This column steps sideways in a lab instrument and carries two lifts on its front. Heights are from the middle of the lower cross carriage, x from the column's centreline.

- Behind: cross carriages at heights 0 and 133, each with four M3 threads on a 20 mm square, 3.5 deep.
- Behind, at 72.5: the drive's nut bracket, with two M4 threads 25 apart, one above the other.
- Front: a rail 12 wide and 200 long, middle at 110, with eight M3 screws at 25 mm pitch.
- Top: a motor plate at 240, with M4 screws at x 0 and ±58. The lift screws run 13 mm in front of the column.
- Front: home sensors 13.4 wide at x -63.5, height 101, and x 63.5, height 197; M3 screws 19 apart, upright.
- Lift stops, 4 mm pins standing out 10: x -51, height 29, and x 51, height 202.5. A stalled lift pushes with 500 N.
- M3 threads for a shield standoff at -3 and a flag at -20, x ±4; for cable saddles on the left edge at 185 and the right at 230.
- A fixed sensor passes below, up to -26.3.
- 300 a year.

The plate has to hold a rail, two carriages and a drive bracket in line, so it is one piece of milled 6061, anodised: 144 x 265 x 10 mm.

Front and back fixings share the same middle strip. The bracket's two screws lie under the rail, halfway between rail screws, with heads sunk 4.5 mm. The carriage screws are sunk 3 mm and stand 10 mm off centre, so their 6.5 mm recesses miss the rail by 0.75 mm.

A stalled lift pulls with 500 N, 18 mm from the middle of the plate's thickness: 9 N m. Across the upper carriage's recesses and the rail thread between them that gives 9,000 / (128 x 10² / 6) = 4 MPa. Threads and pins set the thickness instead. An M4 hole in the top edge keeps 3 mm on each side, and each stop pin sits 10 mm deep.

The width carries the sensors, which reach 70.2 mm from the middle. The lower edge ends at -25, 1.3 mm above the fixed sensor.

The part in FreeCAD (millimetres):

```python
"""Column, from the front: x to the right, y up, front face at z = 0. The brief's height 0 is at y = 115."""

import FreeCAD as App
import Part
from FreeCAD import Vector


def grid(dx, dy, x=0, y=0):
    return [(x + i * dx / 2, y + j * dy / 2) for i in (-1, 1) for j in (-1, 1)]


def row(count, pitch, middle=0):
    return [middle + (k - (count - 1) / 2) * pitch for k in range(count)]


SIDES = (-1, 1)
CLEAR = {3: 3.4, 4: 4.5, 5: 5.5}
OVERRUN = 1.5
SLEEVE_LIFT = 56
FRAME_T = 8
SLEEVE_Z = 192
ROD_Z = 264
YOKE_H = 16
RAIL_PITCH = 25
LIFT_RAIL_Z = 225
CROSS_RAIL_Z = (115, 248)
CROSS_HOLES = grid(20, 20)
COLUMN_W, COLUMN_T, COLUMN_LOW, COLUMN_TOP = 144, 10, 90, 355
ARM_H = 42
WING_H = 16
ARM_Z = (SLEEVE_Z - YOKE_H, ROD_Z + FRAME_T)
STOP_PINS = [(-51, ARM_Z[0] + ARM_H - WING_H - SLEEVE_LIFT - 2), (51, ARM_Z[1] + ARM_H + OVERRUN + 2)]
TOP_T = 8
TOP_SCREWS = row(3, 58)
SHIELD_SCREWS = [(0, 112), *[(s * 62, COLUMN_TOP + TOP_T / 2) for s in SIDES]]
CROSS_Z = LIFT_RAIL_Z - 1.5 * RAIL_PITCH
FLAG_X = 50.5
FLAG_REACH = 13
FLAG_HOLES = [(0, s * 4) for s in SIDES]
SENSOR_HOLES = [(s * 9.5, 0) for s in SIDES]
CROSS_FLAG_Z, SENSOR_LEAD = COLUMN_LOW + 5, 6

LIFT_SENSORS = [(s * (FLAG_X + FLAG_REACH), z + ARM_H - WING_H / 2 + SENSOR_LEAD) for s, z in zip(SIDES, ARM_Z)]
SADDLES = [(-1, 300), (1, 345)]  # screwed, for the leads that move with the column


def at(points, z=0):
    return [Vector(x, y, z) for x, y in points]


def bore(shape, places, d, depth, way=Vector(0, 0, -1)):
    return shape.cut([Part.makeCylinder(d / 2, depth, place, way) for place in places])


def counterbore(shape, points, d, head_d, head_depth):
    shape = bore(shape, at(points), d, COLUMN_T)
    return bore(shape, at(points), head_d, head_depth)


column = Part.makeBox(COLUMN_W, COLUMN_TOP - COLUMN_LOW, COLUMN_T, Vector(-COLUMN_W / 2, COLUMN_LOW, -COLUMN_T))
tapped = [*[(0, z) for z in row(8, RAIL_PITCH, LIFT_RAIL_Z)], SHIELD_SCREWS[0], *[(x, CROSS_FLAG_Z) for _, x in FLAG_HOLES]]
# the sensors stand upright, a quarter turn from their own frame
sensors = [(x + v, y + u) for x, y in LIFT_SENSORS for u, v in SENSOR_HOLES]
column = bore(column, at(tapped + sensors), 3, COLUMN_T)
column = bore(column, at(STOP_PINS), 4, COLUMN_T)
column = bore(column, [Vector(x, COLUMN_TOP, -COLUMN_T / 2) for x in TOP_SCREWS], 4, 12, Vector(0, -1, 0))
column = counterbore(column, [(x, y + z) for z in CROSS_RAIL_Z for x, y in CROSS_HOLES], CLEAR[3], 6.5, 3)
column = counterbore(column, [(0, z) for z in row(2, RAIL_PITCH, CROSS_Z)], CLEAR[4], 8, 4.5)
for s, z in SADDLES:
    column = bore(column, [Vector(s * COLUMN_W / 2, z, -COLUMN_T / 2)], 3, 8, Vector(-s, 0, 0))

result = column
Part.show(result)
```
